- Body of the latch at the left end of a crib gate's top rail. It guides a sprung slider and receives a keeper stud.
- Datum: centre of the rail's end face, gate shut.
- Rail: 20 thick x 36 mm high, 3 mm corners. A 3 x 16 mm countersunk screw enters its outer face 11 mm behind the datum.
- Post face: 26 mm beyond the datum.
- Stud on the post: axis 4.5 mm outward and 3.5 mm up. Neck 5 mm; head 10 mm across and 5 mm thick, its underside 6 mm off the post. It enters from the crib side as the gate swings shut about a pin 271 mm below the datum and 15 mm outward of it.
- Slider: 19.8 wide, 33.8 mm high. Its plate lies 11 to 13.5 mm beyond the datum and moves 8 mm toward the rail. Its nose reaches 21 mm. Its thumb tab comes out below.
- The gate passes 125 N through each latch, either way.
- 6,000 a year, indoors.

The shape is a cap over the rail's end with a chamber beyond it, moulded in ABS with 2.5 to 3 mm walls and 0.6 degree draft. Slides in the mould form the side openings.

The socket goes 18 mm over the rail with 0.3 mm play a side. A 1 mm step above and below stops it on the end grain, and one screw holds it.

The slider goes in through a window in the underside, whose inner edge stops it after 8 mm.

A 3 mm end wall faces the post. Its slot is 6.6 mm wide for the 5 mm neck and flares to 12 mm toward the crib side, where a mouth lets the head in. The head sits 1 mm behind the wall and ties post to gate. The slot's round end stops the gate: 125 N on 5 x 3 mm is 8 MPa, a fifth of ABS's yield. The outward push needs a load test.

The part in FreeCAD (millimetres):

```python
"""Left latch housing."""

import math

import FreeCAD as App
import Part
from FreeCAD import Vector

THICK, EDGE_R = 20, 3
RAIL_H = 36
SCREW_HEAD = 6
SCREW_CLEAR = 3.4
WALL, DRAFT, SHUT_OFF, SOCKET_PLAY, INSIDE_R = 3, 0.6, 3, 0.3, 0.7
SOCKET_L, CHAMBER_L, SHOULDER, SEAM = 18, 21, 1, 0.5
LATCH_SCREW_X = -11
STROKE = 8
SLIDER_X, SLIDER_T, SLIDER_PLAY = 13.5, 2.5, 0.4    # face of its back plate, wall, play a side
STUD_Y, STUD_Z = -4.5, 3.5
STUD_D = 5
SLOT_W, SLOT_STRAIGHT = 6.6, 4      # the end wall's hole, opened sideways so that the gate latches at a push
MOUTH_H, MOUTH_Y, MOUTH_TILT, LIP_LEAD = 12, 13, 4, 1.5     # the tilt follows the gate's swing
SOCKET_W, SOCKET_H, SOCKET_R = THICK + 2 * SOCKET_PLAY, RAIL_H + 2 * SOCKET_PLAY, EDGE_R + SOCKET_PLAY
CHAMBER_H = SOCKET_H - 2 * SHOULDER
HOUSING_Y = SOCKET_W / 2 + WALL
HUB_X = SLIDER_X - SLIDER_T
WINDOW_X = HUB_X - STROKE


def keeper(shape, end):
    """Moves a shape to the stud's seat; the stud comes in along y."""
    turned = shape.rotated(Vector(0, 0, 0), Vector(1, 0, 0), -end * MOUTH_TILT)
    return turned.translated(Vector(0, end * STUD_Y, STUD_Z))


def handed(shape, end):
    """Mouth and slot are drawn for the right latch, with y into the crib, and mirrored for the left, whose y points outward.
    The screw's hole is not mirrored."""
    # both are symmetric in z, so half a turn about x mirrors them
    return shape if end > 0 else shape.rotated(Vector(0, 0, 0), Vector(1, 0, 0), 180)


def rectangle(centre, u, v):
    """A rectangular wire that reaches u and v to either side of its centre."""
    corners = [centre - u - v, centre + u - v, centre + u + v, centre - u + v]
    return Part.makePolygon(corners + corners[:1])


def rounded(x, width, height, radius):
    """A rounded rectangular wire across the x axis."""
    y, z = width / 2 - radius, height / 2 - radius
    corners = []
    for i, (cy, cz) in enumerate(((y, z), (-y, z), (-y, -z), (y, -z))):
        angles = [math.radians(90 * i + a) for a in (0, 45, 90)]
        corners.append([Vector(x, cy + radius * math.cos(a), cz + radius * math.sin(a)) for a in angles])
    edges = []
    for corner, following in zip(corners, corners[1:] + corners[:1]):
        edges.append(Part.Arc(*corner).toShape())
        edges.append(Part.LineSegment(corner[2], following[0]).toShape())
    return Part.Wire(edges)


def housing_form(wall, seam=0):
    """The socket over the rail's end and the lower chamber beyond it, grown by a wall."""
    parts = []
    for height, side, length, taper in ((SOCKET_H, wall, -SOCKET_L, -DRAFT), (CHAMBER_H, wall - seam, CHAMBER_L + wall, DRAFT)):
        w, h, r = SOCKET_W + 2 * side, height + 2 * wall, SOCKET_R + side
        inset = abs(length) * math.tan(math.radians(taper))
        near = rounded(0, w, h, r)
        far = rounded(length, w - 2 * inset, h - 2 * inset, r - inset)
        parts.append(Part.makeLoft([near, far], True, True))
    form = parts[0].fuse(parts[1]).removeSplitter()
    end_face = max(form.Faces, key=lambda face: face.CenterOfMass.x)
    return form.makeFillet(wall or INSIDE_R, end_face.Edges)


def housing_window():
    """The slider goes in from below, and stops at both ends of the window."""
    length, width = CHAMBER_L - WINDOW_X, SOCKET_W + SLIDER_PLAY
    flare = 2 * RAIL_H * math.tan(math.radians(DRAFT))
    top = Vector((WINDOW_X + CHAMBER_L) / 2, 0, SOCKET_R - CHAMBER_H / 2)
    return Part.makeLoft([
        rectangle(top, Vector(length / 2, 0, 0), Vector(0, width / 2, 0)),
        rectangle(top - Vector(0, 0, RAIL_H), Vector((length + flare) / 2, 0, 0), Vector(0, (width + flare) / 2, 0)),
    ], True, True)


def housing_mouth(end):
    """Lets the stud's head through the side wall."""
    flare = 2 * CHAMBER_L * math.tan(math.radians(SHUT_OFF))
    centre = Vector(SLIDER_X, MOUTH_Y + MOUTH_H / 2, 0)
    near, far = MOUTH_H / 2, (MOUTH_H + flare) / 2
    mouth = Part.makeLoft([
        rectangle(centre, Vector(0, near, 0), Vector(0, 0, near)),
        rectangle(centre + Vector(CHAMBER_L, 0, 0), Vector(0, far, 0), Vector(0, 0, far)),
    ], True, True)
    return keeper(handed(mouth, end), end)


def housing_slot(end):
    """Takes the stud's neck. Its round end stops the gate; its flared, sloping lips lead the head in behind the wall."""
    side = [(-STUD_D / 2, SLOT_W / 2), (SLOT_STRAIGHT, SLOT_W / 2), (MOUTH_Y, MOUTH_H / 2)]
    outline = [(y, -z) for y, z in side] + side[::-1]
    profile = Part.makePolygon([Vector(CHAMBER_L, y, z) for y, z in outline + outline[:1]])
    slot = Part.Face(profile).extrude(Vector(WALL, 0, 0))
    round_end = [
        edge for edge in slot.Edges
        if all(v.Y < 0 for v in edge.Vertexes) and abs(edge.Vertexes[0].X - edge.Vertexes[1].X) > WALL / 2
    ]
    slot = slot.makeFillet(STUD_D / 2, round_end)
    points = [(CHAMBER_L, SLOT_STRAIGHT), (CHAMBER_L + LIP_LEAD, MOUTH_Y), (CHAMBER_L, MOUTH_Y)]
    lip = Part.makePolygon([Vector(x, y, -MOUTH_H / 2) for x, y in points + points[:1]])
    lips = Part.Face(lip).extrude(Vector(0, 0, MOUTH_H))
    return keeper(handed(slot.fuse(lips).removeSplitter(), end), end)


def screw_hole():
    """A countersunk hole through the side wall."""
    top, inward = Vector(LATCH_SCREW_X, HOUSING_Y + 0.5, 0), Vector(0, -1, 0)
    head_r = (SCREW_HEAD + 1) / 2
    hole = Part.makeCylinder(SCREW_CLEAR / 2, WALL + 1, top, inward)
    return hole.fuse(Part.makeCone(head_r, 0, head_r, top, inward))


end = -1

result = (
    housing_form(WALL, SEAM)
    .cut(housing_form(0))
    .cut(housing_window())
    .cut(screw_hole())
    .cut(housing_mouth(end))
    .cut(housing_slot(end))
    .removeSplitter()
)
Part.show(result)
```
